Fifty thousand servo motors a year need a pinion on their 1.5 mm steel shafts. The motor reaches 14,600 rpm and gives 8.5 mN·m at stall, in both directions.

Measured from the motor's front face, its boss ends at 1.4 mm, the shaft at 4 mm, and a plastic roof lies at 4.3 mm. The chamber round the pinion is 5 mm across. One side is open for the driven wheel, which lies between 2.8 and 3.6 mm: brass, 50 teeth, module 0.3, 20° pressure angle, profile shift −0.5, centres 8.85 mm, reduction 50:9. Grease reaches the teeth. The pinion has to stay on the shaft without any added part.

With 9 teeth of module 0.3 the difficulty is the metal left round the shaft. Unshifted, the roots would come within 0.24 mm of the bore. A profile shift of 0.5 raises that to 0.39 mm, avoids undercut and matches the wheel's −0.5. The tips would then be rather pointed, so 0.03 mm is turned off them.

The bore is reamed to 1.48 mm and pressed on the 1.5 mm shaft, over a length of 1.8 mm. That is more than twice the wheel's width, which gives the fit more length to grip. It ends flush with the shaft, 0.3 mm under the roof, and stays 0.8 mm clear of the motor's boss.

At stall the teeth carry 8.5 / 1.35 = 6.3 N, which brass C360 takes. It also gives a little in the press fit. The piece is turned from bar, reamed and hobbed, with the bore countersunk where the shaft enters.

The part in build123d (millimetres):

```python
"""Motor pinion. The end where the shaft enters is on z = 0, 2.2 mm above the motor's front face; +z points away from the motor."""

import math
from typing import NamedTuple
from build123d import *

BREAK = 0.1


class Teeth(NamedTuple):
    count: int
    module: float
    shift: float
    backlash: float = 0
    angle: float = 20
    topping: float = 0  # turned off tips that would be too pointed

    @property
    def pitch_r(self):
        return self.module * self.count / 2

    @property
    def tip_r(self):
        return self.pitch_r + self.module * (1 + self.shift) - self.topping

    @property
    def root_r(self):
        return self.pitch_r - self.module * (1.25 - self.shift)

    def half_angle(self, r):
        """Half the angle that a tooth covers at radius r."""
        pressure = math.radians(self.angle)
        thickness = self.module * (math.pi / 2 + 2 * self.shift * math.tan(pressure)) - self.backlash
        roll = math.acos(min(self.pitch_r * math.cos(pressure) / r, 1))
        return math.degrees(thickness / (2 * self.pitch_r) + math.tan(pressure) - pressure - math.tan(roll) + roll)


MOTOR_PINION = Teeth(9, 0.3, 0.5, topping=0.03)
MOTOR_PINION_H = 1.8
MOTOR_PINION_BORE = 1.48
UP = (Align.CENTER, Align.CENTER, Align.MIN)


def polar(r, angle):
    return r * math.cos(math.radians(angle)), r * math.sin(math.radians(angle))


def level(z):
    return Plane.XY.offset(z)


def tooth_gaps(teeth, z):
    """The gaps that the hob cuts, with a tooth on +x."""
    half_pitch = 180 / teeth.count
    start_r = max(teeth.root_r, teeth.pitch_r * math.cos(math.radians(teeth.angle)))
    radii = (start_r, (2 * start_r + teeth.tip_r) / 3, teeth.tip_r + teeth.module / 10)
    flank = [polar(r, half_pitch - teeth.half_angle(r)) for r in radii]
    foot = polar(teeth.root_r, half_pitch - teeth.half_angle(start_r))
    mouth = (teeth.tip_r + teeth.module, flank[-1][1])
    with BuildSketch() as gap:
        with BuildLine():
            ThreePointArc(*flank)
            Line(flank[-1], mouth)
            if start_r > teeth.root_r:
                Line(foot, flank[0])
            mirror(about=Plane.XZ)
            Line(mouth, (mouth[0], -mouth[1]))
            ThreePointArc(foot, (teeth.root_r, 0), (foot[0], -foot[1]))
        make_face()
    with BuildSketch(level(z)) as gaps:
        with PolarLocations(0, teeth.count, start_angle=half_pitch):
            add(gap.sketch)
    return gaps.sketch


with BuildPart() as gear:
    Cylinder(MOTOR_PINION.tip_r, MOTOR_PINION_H, align=UP)
    chamfer(gear.edges().filter_by(GeomType.CIRCLE), BREAK)
    with Locations(Plane.YX):
        CounterSinkHole(MOTOR_PINION_BORE / 2, MOTOR_PINION_BORE / 2 + BREAK, MOTOR_PINION_H, 90)
    extrude(tooth_gaps(MOTOR_PINION, 0), MOTOR_PINION_H, mode=Mode.SUBTRACT)

result = gear.part
```
